- A robot joint is zeroed by a sprung pin that feels for a notch in the next link. This part holds and guides that pin.
- Datum: the part's foot, which is set 6 mm from the next link.
- It sits in an M10×1 thread in cast iron or aluminium, between 8 and 16 mm long, and must stay at its set height for good.
- The pin has a 4 mm shank, made 0.03 mm under size, which sticks out 4.5 mm at the foot and moves out by another 3.2 mm. Its 6.2 mm head, 3 mm thick, ends 24 mm above the datum at rest.
- A spring of 5 mm bore and 6 mm outside, 13 mm long as fitted, pushes the head back, until an E-clip on the shank, 7 mm across, meets the foot.
- The top takes an M10×1 cap, 6 mm deep, or the measuring gauge in its place.
- Side play of the pin goes straight into the joint's zero.
- Dust, splashes, years without use.
- Six per robot, 2,400 a year.

A pin that must still slide after years without use calls for a guide that doesn't rust, so the cartridge is turned from stainless 303, which also machines easily.

One M10×1 thread runs along the outside. It serves the link, the height setting and the cap or gauge alike, so there is no collar or hexagon. The fitter drives it like a stud and locks it with thread locker. A relief 2 mm long and 8.4 mm across at the foot leaves the thread a clean end.

Inside are two bores. The lower one is reamed to 4 mm over 8 mm, twice the pin's diameter, to limit the pin's tilt. What tilt is left still counts: in the notch the tip stands 4.5 + 3.2 = 7.7 mm out of the guide, so the play of 0.015 mm to either side grows there by 1 + 2 × 7.7 / 8 = 2.9 times, to 0.044 mm. The upper one is 6.5 mm wide and gives spring and head room to move. The step between them is the spring's seat: 8 mm of guide, 13 mm of spring and 3 mm of head make up the length of 24 mm.

The model, in FreeCAD:

```python
"""Gauge cartridge. It is set with a stud driver and thread locker"""

import math
import FreeCAD as App
import Part
from FreeCAD import Vector


def band(bore, outside, z0, z1):
    """The profile of a plain ring or disc."""
    return [(bore / 2, z0), (outside / 2, z0), (outside / 2, z1), (bore / 2, z1)]


GAUGE_L = 24
GAUGE_GUIDE = 8
GAUGE, GAUGE_NOSE = [(2, 0), (5, 0), (5, GAUGE_L, 0.6), (3.25, GAUGE_L), (3.25, GAUGE_GUIDE), (2, GAUGE_GUIDE)], (4.2, 0, 2)


def chamfered(profile):
    """A closed profile of (radius, z) or (radius, z, chamfer), with its chamfers drawn."""
    points = []
    for before, here, after in zip(profile[-1:] + profile[:-1], profile, profile[1:] + profile[:1]):
        if len(here) == 2:
            points.append(here)
            continue
        for other in (before, after):
            share = here[2] / math.dist(here[:2], other[:2])
            points.append((here[0] + (other[0] - here[0]) * share, here[1] + (other[1] - here[1]) * share))
    return points


def spun(profile):
    """The solid that a profile of (radius, z) sweeps about z."""
    points = [Vector(r, 0, z) for r, z in chamfered(profile)]
    face = Part.Face(Part.makePolygon(points + points[:1]))
    return face.revolve(Vector(0, 0, 0), Vector(0, 0, 1), 360)


def groove(radius, z0, z1):
    return spun(band(2 * radius, 2 * radius + 12, z0, z1))


result = spun(GAUGE).cut(groove(*GAUGE_NOSE))
Part.show(result)
```
